A spill tray slides out from under the decks of a can filling station. This part closes one end of it and gives the operator something to pull. Measure from the tray's end plane and the underside of its floor.

- Tray: 438 mm wide outside, sides 210 mm high, sheet 2 mm thick, outer bottom corners of 4 mm radius.
- Drain slots in the deck above reach 72 mm outwards past the end plane. What falls through them must run into the tray.
- The station ends 90 mm past the end plane. Screw heads hang 214 mm above the datum along the tray's path.
- The tray may hold 50 mm of water-based liquid.
- An operator may lift at the outer edge with 150 N.
- 80 a year.

The end has to be a wall, a gutter and a handle, and one bent sheet does all three. It is 2 mm stainless 304, like the tray's sheet, so the two weld without burning through. It is laser cut, rounded along the lip's edges, bent once and powder coated with the tray.

The wall rises 190 mm. There it folds outwards into an 85 mm lip that climbs at 10 degrees, so drips run back into the tray. The lip reaches 84 mm out, 12 mm past the slots and 6 mm short of the station's end. Its edge stands at about 205 mm, 9 mm under the screw heads.

Lifting with 150 N at the edge gives 150 × 84 = 12,600 N mm. Over the 438 mm width the sheet has 292 mm³, so the fold sees 43 MPa on average. But a hand grips only about 100 mm of the edge. If that strip carried it all, its 67 mm³ would see 189 MPa, still below the 210 MPa at which 304 yields.

The two bottom corners have a 4 mm radius to follow the tray's bends and leave no gap to fill.

Square-cut edges and square outer corners on the lip can cut the hand that pulls it. So the two outer corners have a 10 mm radius. It starts 75 × cos 10° = 74 mm out, 2 mm past the slots, so the lip still catches all that falls through them. The lip's edges are rounded to 0.5 mm, above and below, while the blank is still flat. The wall's edges stay square for the weld.

CAD program (CadQuery, mm):

```python
"""Tray end."""

import math
import cadquery as cq

TRAY_W = 438
TRAY_T = 2
TRAY_LIP, TRAY_LIP_Z, TRAY_LIP_FALL = 85, 190, 10  # the ends' lips catch the outer drain slots and serve as handles
LIP_CORNER = 10  # spares the hand; the lip's edges are also rounded to 0.5 on the flat blank, which is not drawn

fall = math.radians(TRAY_LIP_FALL)
out, up = TRAY_LIP * math.cos(fall), TRAY_LIP * math.sin(fall)
bend_z = TRAY_LIP_Z - TRAY_T * (1 - math.sin(fall)) / math.cos(fall)  # the bend's inside corner

# Section of a bent sheet. The inside radius is TRAY_T.
end = (
    cq.Workplane("XZ")
    .polyline([
        (out, TRAY_LIP_Z + up),
        (0, TRAY_LIP_Z),
        (0, 0),
        (TRAY_T, 0),
        (TRAY_T, bend_z),
        (out + TRAY_T * math.sin(fall), TRAY_LIP_Z + up - TRAY_T * math.cos(fall)),
    ])
    .close()
    .extrude(TRAY_W / 2, both=True)
)
end = end.edges(cq.selectors.NearestToPointSelector((TRAY_T, 0, bend_z))).fillet(TRAY_T)
end = end.edges(cq.selectors.NearestToPointSelector((0, 0, TRAY_LIP_Z))).fillet(2 * TRAY_T)
end = end.faces("<Z").edges("|X").fillet(2 * TRAY_T)
end = end.faces(">X").edges("not |Y").fillet(LIP_CORNER)  # the two edges square to the lip

result = end
```
